Inside a welding robot's wrist, a short shaft takes the drive from a belt pulley to a mitre gear. Please design it; we build 400 robots a year with one in each.

Measure outward along the shaft from the point where the two mitre axes cross. The mitre gear has an 8 mm bore with a keyway for a 3 × 3 key. An M3 set screw in its hub, at 16 mm and a quarter turn from the keyway, bears on the shaft and holds the gear endwise. Its front is at about 8 mm and its back at 20, and nothing may stand out in front of it. Two ball bearings, 8 × 16 × 5 mm with inner rings 10.6 mm outside, lie at 21.5 to 26.5 and 39 to 44 mm, with a loose spacer between them. The pulley's 8 mm bore, also keyed for 3 × 3, runs from 44 to 50.2 mm. A cap and a small screw must be able to draw it tight from outside.

Torque peaks at 0.46 N m and reverses often, at up to 5,000 rpm. The gear's thrust pushes outward and must reach the inner bearing.

Torque doesn't set the diameter: 0.46 N m in an 8 mm shaft is about 10 MPa even at the keyseats. The bores of gear, bearings and pulley do, so the shaft is 8 mm almost throughout, turned from C45 and blackened.

The one step is a collar of 10.4 mm between 20 and 21.5 mm. The gear's back rests on one side and the bearing's inner ring on the other, so the thrust goes straight into that bearing. At 10.4 mm the collar stays within the 10.6 mm ring and can't rub on the outer one.

The outer end stops at 49.9 mm, 0.3 short of the pulley's bore. An M3 thread in it lets the cap press on the pulley, and so clamp pulley, bearings and spacer against the collar. The inner end stops at 9 mm, inside the gear.

Two keyseats, 3 mm wide and 1.8 deep, carry the reversing torque. The pulley's is open at the shaft's end; the gear's is closed, 5.8 mm long.

The part in OpenSCAD (millimetres):

```openscad
// Bevel shaft. The mitre axes cross at the origin, and outward is -z.

$fn = 96;

REACH = 8.9;
KEY = 3;
FORK_FLOOR = 41;
MITRE_BACK = 20;
MITRE_KEY = -19;  // where the key begins
INNER_688 = -21.5;

// The keeper bolt's M3 tapped hole
SIZE = 3;
CORE = 2.5;
THREAD = 5.5;
DRILLED = 6.3;

SHAFT_END = -FORK_FLOOR - REACH;
BEVEL_SHAFT = [
    [3.7, SHAFT_END], [4, SHAFT_END + 0.3],
    [4, INNER_688], [5.2, INNER_688],
    [5.2, -MITRE_BACK], [4, -MITRE_BACK],
    [4, -9.3], [3.7, -9]
];
KEY_L = 5.8;
KEY_SEAT = 2.2;
// The z of the two round ends of each keyseat
KEYSEATS = [
    [SHAFT_END - 3, SHAFT_END + KEY_L - KEY / 2],
    [MITRE_KEY + KEY / 2, MITRE_KEY + KEY_L - KEY / 2]
];

// Closes a skin of [radius, height] corners to the axis.
function solid_of(skin) =
    concat([[0, skin[0][1]]], skin, [[0, skin[len(skin) - 1][1]]]);

// Revolves corners [radius, height] about z.
module turned(profile) {
    rotate_extrude() polygon(profile);
}

// A blind tapped hole up along +z, plain at the major diameter.
module tapped() {
    r = SIZE / 2;
    c = CORE / 2;
    turned([
        [0, -1], [r, -1], [r, THREAD], [c, THREAD],
        [c, DRILLED], [0, DRILLED + c * tan(20)]
    ]);
}

// A round-ended keyseat, cut from the +x side.
module keyseat(ends) {
    translate([KEY_SEAT, 0, 0])
        rotate([90, 0, 90])
            linear_extrude(5 - KEY_SEAT)
                hull()
                    for (z = ends)
                        translate([0, z]) circle(KEY / 2);
}

difference() {
    turned(solid_of(BEVEL_SHAFT));
    translate([0, 0, SHAFT_END]) tapped();
    for (seat = KEYSEATS) keyseat(seat);
}
```
